- Ends the stroke of a spring-driven ball kicker softly.
- It travels with an 8 mm rod, in front of a 35 mm steel disc fixed to the rod's end.
- It strikes the flat end of a fixed guide, 28 mm square, whose rod bore opens to 8.9 mm.
- From the guide's end to the disc is 50 mm with the spring cocked. The rod must travel 40 mm.
- A pin passes beside the rod, its end 9 mm from the rod's axis.
- Worst blow: a shot without a ball, about 0.8 J. Afterwards the spring still presses with 3.5 N.
- Indoors, perhaps a few hundred shots.
- One a year.

The stroke sets the length: 50 − 40 = 10 mm. The pin limits the radius to less than 9 mm, so the outside is 16 mm and 1 mm stays free. The bore is 8.2 mm, to slip over the 8 mm rod.

This leaves about 1.5 cm³ of material for 0.8 J, or 0.5 J/cm³. Natural rubber can take that, but I expect it to be squeezed to about half its length, so its life has to be tested. A plain ring is cut by laser from 10 mm sheet, and a spare costs next to nothing.

Its flat face bears on the guide well outside the 8.9 mm mouth. The other face is glued to the disc, so the ring cannot creep along the rod between shots.

CAD program (CadQuery, mm):

```python
"""Buffer."""

import cadquery as cq

BUFFER = (8.2, 16, 10)


def make_ring(inside, outside, height):
    return cq.Workplane("XY").circle(outside / 2).circle(inside / 2).extrude(height)


result = make_ring(*BUFFER)
```
